An aircraft arm is clamped between two plates at its root. The arm is a square tube with an 18 mm bore and a thin wall, and something inside must stop the screws from flattening it.

- Datum: the middle of the root, on the tube's axis. The tube slopes 4° to the plates.
- An aluminium wedge, 6 mm wide and 36 mm long, fills the gap between each plate and the tube, along the tube's middle. The screws clamp the tube's wall between wedge and insert.
- Two M3 screws come from each plate, square to it, at ±15 mm. They reach about 4.5 to 6.5 mm past the tube's wall and pull 1,650 N each.
- Two 3 mm spring pins pass right through at ±7.5 mm, also square to the plates.
- Three motor leads, each up to 4 mm thick, must get past.
- The tube's inner end is 24 mm from the datum.
- Annual quantity: 3,000.

The insert has to be metal, because it carries preload and threads. I saw it from 6061-T6 flat bar, 20 × 6 mm, and stand it on edge. That leaves (18 - 6) / 2 = 6 mm on each side for the leads.

Milling brings the height to 17.9 mm, 0.1 mm under the bore. It slides in, and the tube's walls close onto it with little bending. The 38 mm length covers all four holes and stays inside the tube's end. Two upper end edges have 0.5 mm chamfers as a lead-in.

The holes are drilled in a jig at 4°, so that screws and pins stand square to the plates. The outer two are tapped M3 from both faces. With 4.4 mm engaged, the thread sees roughly 1,650 / 31 = 53 MPa in shear, which 6061-T6 carries. The inner two grip the pins.

CAD program (FreeCAD, mm):

```python
"""Crush block. Stands on edge in the tube, with room for the motor leads on both sides; tapped M3 from above and below."""

import FreeCAD as App
import Part
from FreeCAD import Vector

DIHEDRAL = 4
BOLT_ROW_PITCH = 30
BOLT_PITCH = 15.5
ROOT_BAR_T = 6  # wedges and crush block
BLOCK_L = 38
BLOCK_PLAY = 0.1  # under the bore of each lot of tube
BLOCK_LEAD = 0.5
ROOT_PIN = (3, 35, 0.6)  # diameter, length, wall
ROOT_PIN_PITCH = 15
TUBE = 20
TUBE_WALL = 1
M3 = 3
TUBE_BORE = TUBE - 2 * TUBE_WALL
BLOCK_H = TUBE_BORE - BLOCK_PLAY
BOLT_SPOTS = [(x * BOLT_ROW_PITCH / 2, y * BOLT_PITCH) for x in (-1, 1) for y in (-1, 0, 1)]
ARM_SCREW_SPOTS = [spot for spot in BOLT_SPOTS if spot[1] == 0]
PIN_SPOTS = [(x * ROOT_PIN_PITCH / 2, 0) for x in (-1, 1)]

block = Part.makeBox(BLOCK_L, ROOT_BAR_T, BLOCK_H, Vector(-BLOCK_L / 2, -ROOT_BAR_T / 2, -BLOCK_H / 2))
top_ends = [
    e
    for e in block.Edges
    if e.CenterOfMass.z > BLOCK_H / 2 - 0.01 and abs(e.CenterOfMass.x) > BLOCK_L / 2 - 0.01
]
block = block.makeChamfer(BLOCK_LEAD, top_ends)

# All four holes stand square to the plates
holes = [Part.makeCylinder(M3 / 2, 2 * BLOCK_H, Vector(x, y, -BLOCK_H)) for x, y in ARM_SCREW_SPOTS]
holes += [Part.makeCylinder(ROOT_PIN[0] / 2, 2 * BLOCK_H, Vector(x, y, -BLOCK_H)) for x, y in PIN_SPOTS]
for hole in holes:
    hole.rotate(Vector(0, 0, 0), Vector(0, 1, 0), DIHEDRAL)
    block = block.cut(hole)

result = block
Part.show(result)
```
